Each steered wheel of a transfer cart hangs in a fork. You are designing one of its two legs, the same piece for both sides: four per cart, 240 a year.

Take the wheel axle's centre as datum. The fork's top plate is 162 above it, 224 across the wheel and 140 along. The leg is welded under it, with its inner face 82 from the wheel's middle. There a collar, 70 in diameter, bears on it. The axle is 49.97 in diameter and passes through both legs. Its head and nut, 65 in diameter, clamp them onto the collars.

The wheel carries 26 kN, and in curves the floor pushes it sideways with 8 kN, 150 below the axle. Both axle holes must be in line when the fork is finished. A finished fork fits on our milling machine. Stay at least 50 above the floor.

Sideways load decides the thickness. The legs share 8 kN, and both ends are held, so each is bent by 4 kN x 81 mm = 0.32 kN m at the top. In 20 mm plate, 120 wide, that is 40 MPa, or about 50 with the upright load. The legs are welded 0.3 wide of the collars, so that the wheel goes in between them, and the axle's nut draws them in. A leg that gives by the whole 0.3, with both ends held, is bent by a further 3 x 206,000 x 20 x 0.3 / 162² = 140 MPa. Together that is about 190 MPa, against a yield of 345. This thickness also puts the outer face 102 from the wheel's middle, which leaves a 10 mm ledge under the top plate for the weld.

The leg tapers from 120 at the top to a round end of radius 50, which leaves 25 mm of steel round the axle and stays 100 above the floor. Half the wheel's load, 13 kN, and about 10 kN from the sideways push together press on one hole with 24 MPa.

The plate is plasma cut from S355. Welding would pull two finished holes out of line, so the 50 mm bore is machined through both legs afterwards. A 1 mm chamfer on one side leads the axle in.

The model, in FreeCAD:

```python
"""Fork leg. The axle's bore is the origin, on one face of the leg; y points up and z runs along the axle. The legs are welded 0.3 wide of the wheel's collars, and the axle's nut draws them in, as drawn."""

import FreeCAD as App
import Part
from FreeCAD import Vector

LEAD_IN = 1  # chamfer on one side of the bore
WEB_T = 20
WHEEL_D = 300
AXLE_Z = WHEEL_D / 2
TAPER_BORE = 50
CROWN_Z = 312
LEG_W = 120
LEG_R = 50


def rims(part, *circles):
    """The circular edges about z with these radii and heights."""
    return [e for e in part.Edges if isinstance(e.Curve, Part.Circle) and any(abs(e.Curve.Radius - r) < 0.01 and abs(e.Curve.Center.z - z) < 0.01 for r, z in circles)]


bottom = Part.Arc(Vector(-LEG_R, 0, 0), Vector(0, -LEG_R, 0), Vector(LEG_R, 0, 0)).toShape()
sides = Part.makePolygon([
    Vector(LEG_R, 0, 0),
    Vector(LEG_W / 2, CROWN_Z - AXLE_Z, 0),
    Vector(-LEG_W / 2, CROWN_Z - AXLE_Z, 0),
    Vector(-LEG_R, 0, 0),
])
leg = Part.Face(Part.Wire([bottom] + sides.Edges)).extrude(Vector(0, 0, WEB_T))
leg = leg.cut(Part.makeCylinder(TAPER_BORE / 2, WEB_T))
leg = leg.makeChamfer(LEAD_IN, rims(leg, (TAPER_BORE / 2, WEB_T)))

result = leg
Part.show(result)
```
